An electric actuator raises the leg rest of a wheelchair. Its rod ends in an eye 20 mm wide with a 10 mm pin, and a pair of these parts, one on each side of the eye, ties that pin to a 25 mm square steel cross tube of the leg frame. From the tube's centre the pin lies 49 mm behind and 12 mm below. The actuator pushes with up to 3,000 N, shared by the pair, and its line swings from 16° to 73° below straight ahead as the leg rises. Indoor use with some road splash; 800 pieces a year.

Each piece carries 1,500 N. The worst case is at 73°, when 1,435 N acts downward, 36.5 mm behind the tube's rear face, and bends the root with 52 N m.

A flat 5 mm plate of S235, laser cut, is enough. At the root it is about 34 mm high, so the stress is 52,000 / 986 = 53 MPa against 235. The pin bears on 10 × 5 mm, or 30 MPa.

The plate does not just butt against the tube. It meets the rear face over 23.5 mm and has a tongue that runs 20 mm under the tube. Downward load on the pin presses this tongue up against the tube, which relieves the weld, and the notch also locates the plate in the jig.

The outline stands at least 12.6 mm from the hole's centre. The two plates are welded 21 mm apart, and then their holes are drilled out and reamed in line, since welding would pull finished holes out of true. The program shows the finished 10 mm hole; the laser cuts it at 9 mm, to leave metal for this.

CAD program (CadQuery, mm):

```python
"""Leg lug in side view, x forward and y up along the leg. The origin is the leg's knee pivot; the cross tube's centre lies at (3, -180)."""

import cadquery as cq

TUBE = 25
PLATE = 5
PIN_D = 10
LEG_FRAME_PIN = (-46, -192)
LEG_CROSS_X = 3
LEG_CROSS_ZS = (-95, -180)

x, z = LEG_FRAME_PIN
rear, mid = LEG_CROSS_X - TUBE / 2, LEG_CROSS_ZS[1]

result = (
    cq.Workplane("XY")
    .polyline([
        (rear, mid + 11),
        (x - 13, z + 13),
        (x - 13, z - 13),
        (rear + 14, mid - 23),
        (rear + 20, mid - TUBE / 2),
        (rear, mid - TUBE / 2),
    ])
    .close()
    .moveTo(x, z)
    .circle(PIN_D / 2)
    .extrude(PLATE)
    .edges("|Z and <X")
    .fillet(12)
    .edges(cq.selectors.NearestToPointSelector((rear + 14, mid - 23, PLATE / 2)))
    .fillet(6)
)
```
